Upper plate of an exoskeleton's right knee; 100 a year.

Datum: barrel hinge axis, running fore-aft, at the plate's mid-plane. Points are (forward, up) in mm, forward from the middle of the fork's gap.
- The barrel fork has a gap 22.3 mm long and 14.7 mm wide, with its roof 7.5 mm up. Two bushes, 8 mm outside and 8 mm long, take its pins. It rocks 3° each way.
- Link pivots: (-37, -42) on the outer face and (3, -60) on the inner. Each takes a 10 mm pin, 3.5 mm deep, drawn in by a countersunk M5 screw.
- The lower plate passes on the inner half, within 15 mm of the rear pivot.
- At straight, its bumper presses 12.6 mm from the front pivot with up to 1,060 N.
- Folded, its lug meets this plate at (-43, -27).
- A 2 mm rope enters at (0, 6.5), passes a roller at (-5, -15) and a sheave at (-16.5, -57). They are 11 and 14.5 mm across, 5 mm wide, on 4 mm dowels.
- Wet, muddy, low mass.

Pivots, stops and rope guides must keep their places to one another, so I mill all their seats into one piece of 7075 and hard-anodise it.

It is 14 mm thick, which lets it rock 3° in the fork before the lips stop it. That also leaves 3 mm of wall on either side of the bushes. They take up 16 mm of the 22 mm tab, and the 6 mm between them stays free for the rope, which enters by a 5 mm hole.

Roller and sheave run in 5.4 mm slots. The 4.3 mm walls on both sides hold their dowels. A slanted 4 mm hole is drilled from slot to slot, so the rope touches only the guides. The window cuts this hole open: the rope crosses it in the open for about 24 mm, and 3 mm of hole remains above the sheave's slot.

Round the rear pivot the inner half is cut away over a 30 mm circle, and 6.8 mm remains for the pin's seat and its screw. The front boss has a 12.6 mm radius, where the bumper meets it. A rounded lug forms the fold stop. One triangular window lightens the middle, and the outer edges are rounded to 2 mm for clothing.

CAD program (FreeCAD, mm):

```python
"""Knee thigh plate right."""

import FreeCAD as App
import Part
from FreeCAD import Vector
from math import asin, atan2, cos, hypot, pi, radians, sin, sqrt, tan

CHAIN_BUSH = 8
SIDE_PLAY = 0.2
PRESS = 0.02
LEAD_IN = 0.4
PLATE_T, PLATE_EDGE, TAB_W, TAB_TOP, LAP_R, LAP_GAP = 14, 2, 22, 6.5, 15, 0.2
THIGH_REAR = (-37, -42)
THIGH_FRONT = (3, -60)
THIGH_WINDOW = ((-16, -41), (-3, -44), (-2, -26))
WINDOW_R = 3.2
REAR_BOSS = 10.5
FRONT_BOSS = 12.6
FOLD_STOP, FOLD_LUG_R, FOLD_ROOT_R = (-43, -27), 3, 6.2  # top of the face on which a lug of each plate meets the other when folded
KNEE_PIN = 10
KNEE_SEAT = 3.5
KNEE_SCREW = 5
CORD = 2
CORD_HOLE = 4
CORD_WAY_D = 5
SHEAVES = {"roller": (11, 8, (-5, -15)), "sheave": (14.5, 11, (-16.5, -57))}  # rim, root, place in the thigh plate
SHEAVE_W = 5
GUIDE_PIN = 4
CLEAR = {3: 3.4, 4: 4.5, 5: 5.5}
SUNK_HEAD = {3: 6.72, 4: 9, 5: 11.2}  # ISO 10642
ROLLER, GUIDE = (Vector(x, 0, z) for _, _, (x, z) in SHEAVES.values())
ROLLER_R, GUIDE_R = ((root + CORD) / 2 for _, root, _ in SHEAVES.values())
ROLLER_D, SHEAVE_D = (rim for rim, _, _ in SHEAVES.values())
CORD_SLANT = atan2(ROLLER.x - GUIDE.x, ROLLER.z - GUIDE.z) - asin((GUIDE_R - ROLLER_R) / (GUIDE - ROLLER).Length)
SLANT = Vector(-sin(CORD_SLANT), 0, -cos(CORD_SLANT))
OFF_ROLLER, ONTO_SHEAVE = (at + Vector(-SLANT.z, 0, SLANT.x) * r for at, r in ((ROLLER, ROLLER_R), (GUIDE, GUIDE_R)))
ROLLER_FLOOR, SHEAVE_FLOOR = -TAB_W / 2 - 4, GUIDE.z + SHEAVE_D / 2 + 0.5
CORD_WAYS = [(Vector(0, 0, TAB_TOP), Vector(0, 0, -1), CORD_WAY_D, TAB_TOP - ROLLER.z - ROLLER_R),  # place, direction, diameter, depth
             (ONTO_SHEAVE + SLANT * 14, SLANT * -1, CORD_HOLE, (ONTO_SHEAVE - OFF_ROLLER).Length + 10)]


def runs(wraps):
    """The straight runs (start, end, heading angle) of a closed line drawn taut past circles (x, y, r): r > 0 turns left, r < 0 right."""
    out = []
    for (x0, y0, r0), (x1, y1, r1) in zip(wraps, wraps[1:] + wraps[:1]):
        angle = atan2(y1 - y0, x1 - x0) - asin((r1 - r0) / hypot(x1 - x0, y1 - y0))
        left = Vector(-sin(angle), cos(angle), 0)
        out.append((Vector(x0, y0, 0) - left * r0, Vector(x1, y1, 0) - left * r1, angle))
    return out


def outline(*wraps):
    """The face inside a line drawn taut, anticlockwise, round these circles."""
    lines = runs(wraps)
    edges = []
    for k, (a, b, angle) in enumerate(lines):
        following = (k + 1) % len(lines)
        x, y, r = wraps[following]
        after, _, next_angle = lines[following]
        edges.append(Part.LineSegment(a, b).toShape())
        if (after - b).Length > 1e-6:
            turn = (next_angle - angle) % (2 * pi) - (2 * pi if r < 0 else 0)
            middle = angle + turn / 2
            edges.append(Part.Arc(b, Vector(x + r * sin(middle), y - r * cos(middle), 0), after).toShape())
    return Part.Face(Part.Wire(edges))


def turned(*points):
    """A solid of revolution about z from (radius, z) points."""
    profile = Part.makePolygon([Vector(r, 0, z) for r, z in [*points, points[0]]])
    return Part.Face(profile).revolve(Vector(0, 0, 0), Vector(0, 0, 1), 360)


def drill(part, at, way, d, depth, mouth=0.0, point=180):
    """Cuts a hole into the part, with a 90 degree mouth of that diameter and a drill's point of that angle."""
    top = [(0, -0.5), (mouth / 2, -0.5), (mouth / 2, 0), (d / 2, (mouth - d) / 2)] if mouth else [(0, -0.5), (d / 2, -0.5)]
    tool = turned(*top, (d / 2, depth), (0, depth + d / 2 * tan(radians(90 - point / 2))))
    tool.Placement = App.Placement(at, App.Rotation(Vector(0, 0, 1), way))
    return part.cut(tool)


def seat(part, at, way, d, length, both=False):
    """Cuts a through hole for a pin or bush, with a lead-in at its mouth or at both ends."""
    part = drill(part, at, way, d, length + 1, d + 2 * LEAD_IN)
    if both:
        part = drill(part, at + way * length, way * -1, d, 1, d + 2 * LEAD_IN)
    return part


def across(face, t):
    """A side view (x, z) as a slab t thick in y."""
    solid = face.extrude(Vector(0, 0, t)).translated(Vector(0, 0, -t / 2))
    return solid.rotated(Vector(0, 0, 0), Vector(1, 0, 0), 90)


def slab(w, t, r, z0, z1):
    """A bar with round corners, from z0 to z1."""
    face = outline(*((i * (w / 2 - r), j * (t / 2 - r), r) for i, j in ((1, -1), (1, 1), (-1, 1), (-1, -1))))
    return face.extrude(Vector(0, 0, z1 - z0)).translated(Vector(0, 0, z0))


X = Vector(1, 0, 0)
Y = Vector(0, 1, 0)


def knee_plate(side_view, window, rear, front, hand):
    """The plate is halved round its rear pivot, so that the two plates lap there; hand is the side (in y) that stays."""
    part = across(side_view, PLATE_T).cut(across(outline(*((*p, WINDOW_R) for p in window)), PLATE_T))
    rims = [e for e in part.Edges if abs(abs(e.CenterOfMass.y) - PLATE_T / 2) < 1e-4]
    part = part.makeFillet(PLATE_EDGE, rims)
    part = drill(part, Vector(rear[0], -hand * PLATE_T / 2, rear[1]), Y * hand, 2 * LAP_R, PLATE_T / 2 + LAP_GAP)
    for (x, z), pin_side, back in ((rear, hand, hand * LAP_GAP), (front, -hand, hand * PLATE_T / 2)):
        part = drill(part, Vector(x, pin_side * PLATE_T / 2, z), Y * -pin_side, KNEE_PIN, KNEE_SEAT)
        part = drill(part, Vector(x, back, z), Y * pin_side, CLEAR[KNEE_SCREW], PLATE_T, SUNK_HEAD[KNEE_SCREW])
    return seat(part, Vector(TAB_W / 2, 0, 0), X * -1, CHAIN_BUSH, TAB_W, both=True)


def fold_lug(rear):
    """Tip and root circles of the plate's stop lug."""
    x = FOLD_STOP[0] - FOLD_ROOT_R
    z = rear[1] + sqrt((REAR_BOSS + FOLD_ROOT_R + 0.1) ** 2 - (x - rear[0]) ** 2)
    return (FOLD_STOP[0] + FOLD_LUG_R, FOLD_STOP[1], FOLD_LUG_R), (x, z, -FOLD_ROOT_R)


def make_thigh_plate():
    w, r = TAB_W / 2, 3
    side_view = outline((w - r, TAB_TOP - r, r), (r - w, TAB_TOP - r, r), (-w - 12, -15, -12), *fold_lug(THIGH_REAR), (*THIGH_REAR, REAR_BOSS),
                        (-23.5, -72, -12), (*THIGH_FRONT, FRONT_BOSS), (w + 60, -24, -60))
    part = knee_plate(side_view, THIGH_WINDOW, THIGH_REAR, THIGH_FRONT, -1)
    for way in CORD_WAYS:
        part = drill(part, *way, point=118)
    slot = SHEAVE_W + 2 * SIDE_PLAY
    sheave_slot = slab(SHEAVE_D + slot, slot, slot / 2 - 0.05, GUIDE.z - 20, SHEAVE_FLOOR)
    part = part.cut(sheave_slot.translated(Vector(GUIDE.x, 0, 0)))
    roller_slot = slab(ROLLER_D + slot, slot, slot / 2 - 0.05, 0, 2 * TAB_W)
    roller_slot = roller_slot.rotated(Vector(0, 0, 0), Y, 90)
    part = part.cut(roller_slot.translated(Vector(ROLLER_FLOOR, 0, ROLLER.z)))
    for at in (ROLLER, GUIDE):
        part = seat(part, at + Y * (PLATE_T / 2), Y * -1, GUIDE_PIN - PRESS, PLATE_T)
    return part.removeSplitter()


result = make_thigh_plate()
Part.show(result)
```
